A rubber curtain hangs at each end of a mower deck to stop stones. This part holds the curtain's top edge against the deck along its whole width.

- The deck's end wall is 3 mm steel with a flat 25 mm high, across a deck 824 mm wide.
- Five M6 screws pass through it, 13 mm above the flat's lower edge, at 180 mm pitch about the centre. They're 20 mm long, and their lock nuts are 7 mm high.
- The curtain is 4 mm thick and 818 mm wide. It reaches 10 mm above the screws, and its slits start 20 mm below them.
- Stones and dragging grass pull at the curtain between the screws.
- Always wet, and scraped by stubble.
- Worn curtains are changed in the field.
- 300 needed a year.

Washers alone would grip the rubber at five points and let it pull out in the 180 mm between them. A continuous flat bar covers the full 818 mm of the curtain and spreads each screw's force. On 4 mm of rubber, a 3 mm bar presses for some 50 to 80 mm either side of a screw, and hardly at all midway between two. There the rubber hangs from the gripped lengths beside it.

It is 20 mm wide, 10 mm either side of the screws. So it covers the rubber to its top edge, stays within the 25 mm flat, and ends above the slits. At 3 mm S235 it is as thick as the deck's wall. Wall, curtain, bar and nut add up to about 17 mm, so the 20 mm screws still reach through.

The laser cuts the outline and five 6.6 mm holes in one pass, with 2 mm corner radii, and no bending follows. Powder coating protects it from the wet. Undoing five screws frees the curtain.

The model, in OpenSCAD:

```openscad
// Curtain strip.

$fn = 96;

GA11 = 3.04;
CLEAR_M6 = 6.6;  // clearance hole, ISO 273
CURTAIN_W = 818;
CURTAIN_PITCH = 180;
STRIP_W = 20;
CORNER_R = 2;
eps = 0.01;

CURTAIN_HOLES = [for (i = [0:4]) CURTAIN_PITCH * (i - 2)];

// Holes along the z of each place, through the sheet.
module bore(d, places, depth = GA11) {
    for (p = places)
        translate([p[0], p[1], -eps])
            cylinder(d = d, h = depth + 2 * eps);
}

module rounded_rectangle(w, h, r) {
    offset(r = r)
        square([w - 2 * r, h - 2 * r], center = true);
}

difference() {
    linear_extrude(height = GA11)
        rounded_rectangle(CURTAIN_W, STRIP_W, CORNER_R);
    bore(CLEAR_M6, [for (y = CURTAIN_HOLES) [y, 0]]);
}
```
